A small linear actuator beside a fire nozzle slides the nozzle's sleeve to change jet into fog. Its case has to be held on the nozzle's barrel. Datum: barrel's axis, and the rear end of the barrel; z forward.

- Barrel: 96 mm outside, plain from z 0 to 58, where the sliding sleeve begins.
- Actuator: plain round case, 34 mm, parallel to the barrel, axis 100 mm away.
- The actuator pushes and pulls with up to 600 N along its axis.
- It must be possible to shift and turn both when the sleeve's end position is set, with one common tool.
- No marks or holes in barrel or case.
- Wet, outdoors, knocks from debris.
- 100 a year.

Both neighbours are plain cylinders that must not be drilled, so I grip them by friction. One plate of 6061, 12.7 mm thick, holds both. The laser cuts the outline, then the two seats and the slit are milled.

The slit is 3.2 mm wide and runs from one seat to the other. A single M6 across the waist closes both at once, so one key frees the whole setting. The screw passes a 6.6 mm hole in one half and threads into the other. The ring round the barrel is 8 mm wide, thin enough to flex, and 9 mm is left round the actuator.

Grip is the open question. With 6 kN in the screw, the lever arms send about 2.1 kN to the barrel. On two sides at a friction of 0.15 that holds 620 N, barely more than the 600. But the push acts 100 mm off the barrel's axis, and its 60 N m also tries to tilt the clamp. Slip on the barrel is to be tested.

The model, in CadQuery:

```python
"""Actuator clamp. The origin is on the barrel's axis, in the clamp's rear face, 38 mm forward of the barrel's rear end; x points to the actuator, z forward."""

import cadquery as cq

T13 = 12.7
CLEAR = {3: 3.4, 4: 4.5, 5: 5.5, 6: 6.6, 8: 9, 10: 11, 12: 13, 16: 18}  # clearance holes
BARREL_D = 96
ACTUATOR_X = 100
ACTUATOR_D = 34

WAIST_X, WAIST_HALF, SLIT = (BARREL_D / 2 + ACTUATOR_X - ACTUATOR_D / 2) / 2, 26, 3.175

arm = (
    cq.Workplane("XY", origin=(30, 0, 0))
    .box(ACTUATOR_X + WAIST_HALF - 30, 2 * WAIST_HALF, T13, centered=(False, True, False))
    .edges("|Z and >X")
    .fillet(WAIST_HALF - 1)
)

clamp = (
    cq.Workplane("XY")
    .circle(BARREL_D / 2 + 8)
    .extrude(T13)
    .union(arm)
    .pushPoints([(0, 0)])
    .circle(BARREL_D / 2)
    .cutThruAll()
    .pushPoints([(ACTUATOR_X, 0)])
    .circle(ACTUATOR_D / 2)
    .cutThruAll()
    .pushPoints([(WAIST_X, 0)])
    .rect(ACTUATOR_X - BARREL_D / 2, SLIT)
    .cutThruAll()
)

screw = cq.Workplane("XZ", origin=(WAIST_X, 0, T13 / 2))
clamp = clamp.cut(screw.circle(CLEAR[6] / 2).extrude(-40)).cut(screw.circle(3).extrude(40))

result = clamp
```
